Each arm of a toy quadcopter has a lamp on its underside, so that the pilot can tell front from back at dusk. This part closes the arm's channel there, holds the LED and passes its light downward. Datum: rotor axis, x outward, z from the floor; mm.

- The channel is 5.2 wide, open below at z 15, with its ceiling at z 21.6.
- At x −18.8 a boss, 3.1 across, ends at z 16. A cover presses up against z 15 there, and a 1.4 screw runs through it into the boss.
- The LED is 3.5 × 2.8 × 1.9, with wires on its back, and is glued in. Blue and red ones are the same size.
- Four leads leave the channel downward beyond x −28.
- The part is knocked in landings and must stay clear.
- 400,000 a year.

The part has to be clear and take knocks, which points to polycarbonate rather than a brittle clear plastic. It is moulded, with a polished cavity on the outer side.

The boss and the cover leave exactly 1 mm between them, so the base is a 1 mm plate and the cover's screw clamps it through a 1.6 mm hole. No fastener of its own is needed. The plate is 5.0 mm wide, 0.1 mm free at each side of the channel, and runs from x −16.8 to −27.6, which leaves the leads their way out.

The LED sits at x −23.8, clear of the screw, in a pocket of 3.6 × 2.9 mm. That gives 0.05 mm of glue all round. The pocket's walls are 1 mm thick and 1.4 mm high, so the LED's back stands 0.5 mm out with its wires free. Below the LED a shallow dome, 3.6 mm across and 0.9 mm high, carries the light out of the flat underside.

The model, in OpenSCAD:

```openscad
// Light lens.

$fn = 96;

WALL = 1.0;
GLUE_GAP = 0.1;
PLAY = 0.2;  // running and slip fits in plastic, on the diameter
SMALL_CLEAR = 1.6;
BEAM_W = 7.6;
BEAM_BOTTOM = 15;
BEAM_WALL = 1.2;
COVER_SCREWS_X = [11.5, -18.8];
LENS_FROM_X = -16.8;
LENS_TO_X = -27.6;
LAMP_X = -23.8;
LENS_DOME_D = 3.6;
LENS_DOME_H = 0.9;
// PLCC-2 (3528) package
LED_L = 3.5;
LED_W = 2.8;
LED_H = 1.9;

top = BEAM_BOTTOM + WALL;
width = BEAM_W - 2 * BEAM_WALL - PLAY;
eps = 0.01;

module rounded_rectangle(size, r) {
    offset(r) offset(delta = -r) square(size, center = true);
}

// spherical cap hanging below z = 0
module dome(d, h) {
    r = (d * d / 4 + h * h) / (2 * h);
    angle = acos((r - h) / r);
    steps = 24;
    rotate_extrude()
        polygon(concat(
            [for (i = [0:steps])
                let (a = angle * i / steps)
                [r * sin(a), r - h - r * cos(a)]],
            [[d / 2, eps], [0, eps]]
        ));
}

union() {
    translate([0, 0, BEAM_BOTTOM])
        linear_extrude(WALL)
            difference() {
                translate([(LENS_FROM_X + LENS_TO_X) / 2, 0])
                    rounded_rectangle([LENS_FROM_X - LENS_TO_X, width], 0.5);
                translate([COVER_SCREWS_X[1], 0])
                    circle(d = SMALL_CLEAR);
            }

    // the LED's pocket
    translate([LAMP_X, 0, top - eps])
        linear_extrude(LED_H - 0.5 + eps)
            difference() {
                rounded_rectangle([LED_L + 2 * WALL + 0.1, LED_W + 2 * WALL + 0.1], 0.5);
                square([LED_L + GLUE_GAP, LED_W + GLUE_GAP], center = true);
            }

    translate([LAMP_X, 0, BEAM_BOTTOM])
        dome(LENS_DOME_D, LENS_DOME_H);
}
```
